- Supports two energy chains lying on their sides above a gantry's beam, and the connector where they end.
- Datum: the beam's centre line (height), its front face (depth) and the gantry's middle (length).
- The beam's top is at height 80.
- Frame: five ties, each 40 wide, at 0, ±240 and ±480. Each end face is at height 96, with two M4 threads 24 apart, 11 in front of the datum face.
- Chains: 23 high as they lie, 22 thick, runs centred 20 and 120 behind the face. Fixed brackets back onto a plane 135 behind it, with M3 threads at ±45 and ±55, height 98.5.
- Connector: four M4 screws on 52 x 44, centred 87 behind the face. Two 3 mm switch cables come along the front of the beam, just under height 96, and enter it from below, 53 behind the face and 6 to either side of the middle.
- About 15 N in all, spread out.
- 300 a year.

This is a long shelf with little load, so I fold it from 2 mm 5052 sheet, which bends without cracking. Three folds give four strips, 1,200 mm long.

The front flange screws to the ties. Its holes are 5.5 mm for M4, so ten holes spread over a metre still meet their threads. A narrow ledge steps down to the shelf, whose underside is 5 mm clear of the beam. The rear lip, 23 mm high overall, takes the chains' fixed brackets. Ledge and lip also keep the chain runs straight.

Even if all 15 N hung at the connector, 87 mm out, and only the 40 mm of sheet on the middle tie carried it, that sheet would see 15 × 87 / 26.7 = 49 MPa, under a third of the 160 MPa that 5052-H32 bears before it yields.

Four 7.1 mm holes take pressed standoffs for the connector, and a 24 x 18 window lets the switch cables in. Pairs of 3 mm holes in the flange take cable ties. The rim is brushed and its corners are rounded to 3 mm, since hands reach in here.

CAD program (build123d, mm):

```python
"""Chain tray. In service it lies level over the beam, and both chains lie on it on their sides; its lip and its ledge keep their runs straight.

x is the height over the beam's centre line, y runs along the beam from the gantry's middle, and z points forward from the beam's front face.
"""

import math
from build123d import *

CLEAR = {3: 3.4, 4: 4.5, 5: 5.5, 8: 9}
EDGE_BREAK = 0.3  # on the cut edges of pieces that are not tumbled
RAIL_X = 100
FOOT_OUT = -4
RAIL_HOLE_PITCH = 120
TIE_YS = [k * 2 * RAIL_HOLE_PITCH for k in range(-2, 3)]
TIE_L = 2 * (RAIL_X + FOOT_OUT)
TRAY_HOLE_Y = 12
TRAY_HOLE_Z = 11
TRAY_T = 2
TRAY_X, TRAY_L, TRAY_TOP, TRAY_LIP, TRAY_R = 85, 1200, 17, 23, 3  # the shelf's underside stands 5 clear of the beam's top
CHAIN_W = 23
CHAIN_X = TRAY_X + TRAY_T + CHAIN_W / 2
LOOP_Z = -20
LOOP_R = 50
CHAIN_FROM = 60
FIXED_Z = LOOP_Z - 2 * LOOP_R
GRIP_L = 20
GRIP_BACK = 15
GRIP_SCREW_Y = 5
TRAY_FLOOR = FIXED_Z - GRIP_BACK
INLET_Z = -87
INLET_HOLES = [(s * 26, INLET_Z + t * 22) for s in (-1, 1) for t in (-1, 1)]
STANDOFF_D = 7.1
SWITCH_ENTRY_Z = -53
STRAP_YS = (80, 435)
STRAP_Z = 10.5
STRAP_HOLE_D, STRAP_HOLE_STEP = 3, 5.5
ENTRY_WINDOW = (24, 18, 3, (0, SWITCH_ENTRY_Z + 2))
X = Vector(1, 0, 0)
Z = Vector(0, 0, 1)
DOWN = (Align.CENTER, Align.CENTER, Align.MAX)
ALONG_Y = Plane.XZ  # sketches in x and z; the normal is -y
ALONG_X = Plane.YZ  # sketches in y and z


def facing(normal, points):
    """Places for holes that enter a face with this outward normal."""
    return Locations(*[Plane(origin=p, z_dir=normal).location for p in points])


def drill(d, depth):
    Cylinder(d / 2, depth, align=DOWN, mode=Mode.SUBTRACT)


def rounded(w, h, r, at=(0, 0)):
    with BuildSketch() as outline:
        with Locations(at):
            RectangleRounded(w, h, r)
    return outline.sketch


def folded(path, width, thickness):
    """A strip folded along a centre line of (x, z), across y."""
    with BuildPart() as strip:
        with BuildSketch(ALONG_Y):
            with BuildLine():
                FilletPolyline(*path, radius=1.5 * thickness)
            trace(line_width=thickness)
        extrude(amount=width / 2, both=True)
    return strip.part


TRAY_PATH = [(TRAY_X + TRAY_LIP, TRAY_FLOOR - TRAY_T / 2), (TRAY_X + TRAY_T / 2, TRAY_FLOOR - TRAY_T / 2), (TRAY_X + TRAY_T / 2, -TRAY_T / 2), ((TIE_L + TRAY_T) / 2, -TRAY_T / 2), ((TIE_L + TRAY_T) / 2, TRAY_TOP)]
TRAY_HOLE_YS = [y + t * TRAY_HOLE_Y for y in TIE_YS for t in (-1, 1)]
STRAP_HOLES = [(e * y, STRAP_Z + t * STRAP_HOLE_STEP / 2) for e in (-1, 1) for y in STRAP_YS for t in (-1, 1)]
CHAIN_SCREW_YS = [CHAIN_FROM - GRIP_L / 2 + t * GRIP_SCREW_Y for t in (-1, 1)]

with BuildPart() as tray:
    add(folded(TRAY_PATH, TRAY_L, TRAY_T))
    fillet(tray.edges().filter_by(Axis.Z).group_by(Axis.X)[-1] + tray.edges().filter_by(Axis.X).group_by(Axis.Z)[-1], TRAY_R)  # the blank's four corners
    rim = tray.faces().filter_by(Axis.Y) + tray.faces().filter_by(Axis.X).group_by(Axis.X)[-1] + tray.faces().filter_by(Axis.Z).group_by(Axis.Z)[-1]
    chamfer([e for e in rim.edges() if not math.isclose(e.length, TRAY_T)], EDGE_BREAK)  # both sides of the cut rim are brushed
    with facing(-X, [(TIE_L / 2, y, TRAY_HOLE_Z) for y in TRAY_HOLE_YS]):
        drill(CLEAR[5], TRAY_T)
    with facing(-X, [(TIE_L / 2, y, z) for y, z in STRAP_HOLES]):
        drill(STRAP_HOLE_D, TRAY_T)
    with facing(-X, [(TRAY_X, y, z) for y, z in INLET_HOLES]):
        drill(STANDOFF_D, TRAY_T)
    with facing(Z, [(CHAIN_X, e * y, TRAY_FLOOR) for e in (-1, 1) for y in CHAIN_SCREW_YS]):
        drill(CLEAR[3], TRAY_T)
    extrude(ALONG_X.offset(TRAY_X) * rounded(*ENTRY_WINDOW), TRAY_T, mode=Mode.SUBTRACT)

result = tray.part
```
